Motor leads on a drone pass through a slot in a metal foot and a window in the 3.6 mm wall under it. Vibration would saw them on the edges. Design the piece that holds them there.

- Datum: centre of the foot's slot, x along it. The slot is 84 x 22 mm with 5 mm corners, so it ends at x 42. The wall's window is also 22 mm wide there, but runs on past the slot's end.
- Three leads of 6.3 mm lie side by side at x 37, y 6.3, 0 and -6.3.
- One 2 mm sensor lead passes at x 32.2, y -7.5.
- The piece must cover the full thickness of the wall and reach into the foot, which is 20 mm high.
- A sensor cable needs the slot free below x 29.
- -40 to 65 C, wet, constant vibration.
- 1,000 a year.

Silicone stays soft at -40 C and doesn't cut the leads' jackets, so the guide is a small silicone block, pressed hot in a mould. It has one section all the way through, 12 mm thick. That covers the 3.6 mm wall and leaves length on both sides of it: 1.9 mm below and 6.5 mm in the foot.

The outline is 0.2 mm larger than the slot at both sides and at the end, so the block sits squeezed between the sides. It starts at x 30, clear of the sensor cable. Nothing backs it there, and the squeeze alone won't hold it against constant vibration, so it is glued into the foot's slot with neutral-cure silicone adhesive.

The three large leads share one long hole, because they touch each other and leave no room for walls between. The hole is 5.67 mm wide, a tenth less than a lead, and grips them. The sensor lead has its own 1.8 mm hole on the same rule, with about 1.2 mm of rubber between it and the large one.

CAD program (FreeCAD, mm):

```python
"""Lead guide. Its lower end is at z 0, which lies 5.5 mm under the foot's underside."""

import FreeCAD as App
import Part
from FreeCAD import Vector

FOOT_SLOT = (84, 22, 5)  # way for the leads
PHASE_D = 6.3
THERMISTOR_LEAD_D = 2
PHASE_LANES = (6.3, 0, -6.3)
BUSH_GRIP = 0.9
PHASE_LANE_X = 37
THERMISTOR_LANE = (32.2, -7.5)
GUIDE_L = 12
GUIDE_T = 12
GUIDE_SQUEEZE = 0.2


def phase_slot():
    """The way for the phase leads, which lie side by side along y."""
    r = BUSH_GRIP * PHASE_D / 2
    x0, x1 = PHASE_LANE_X - r, PHASE_LANE_X + r
    y0, y1 = PHASE_LANES[-1], PHASE_LANES[0]
    wire = Part.Wire([
        Part.LineSegment(Vector(x1, y0, 0), Vector(x1, y1, 0)).toShape(),
        Part.Arc(Vector(x1, y1, 0), Vector(PHASE_LANE_X, y1 + r, 0), Vector(x0, y1, 0)).toShape(),
        Part.LineSegment(Vector(x0, y1, 0), Vector(x0, y0, 0)).toShape(),
        Part.Arc(Vector(x0, y0, 0), Vector(PHASE_LANE_X, y0 - r, 0), Vector(x1, y0, 0)).toShape(),
    ])
    return Part.Face(wire).extrude(Vector(0, 0, GUIDE_T))


def lead_guide():
    """It lines the end of the foot's slot and the sides of the wall's window, and holds the leads off their edges."""
    length, width, corner = FOOT_SLOT
    x0, x1 = length / 2 - GUIDE_L, length / 2 + GUIDE_SQUEEZE
    y1 = width / 2 + GUIDE_SQUEEZE
    body = Part.makeBox(x1 - x0, 2 * y1, GUIDE_T, Vector(x0, -y1, 0))
    corners = [e for e in body.Edges if e.BoundBox.ZLength > GUIDE_T / 2 and e.CenterOfMass.x > x1 - 0.01]
    body = body.makeFillet(corner + GUIDE_SQUEEZE, corners)
    body = body.cut(phase_slot())
    return body.cut(Part.makeCylinder(BUSH_GRIP * THERMISTOR_LEAD_D / 2, GUIDE_T, Vector(*THERMISTOR_LANE, 0)))


result = lead_guide()
Part.show(result)
```
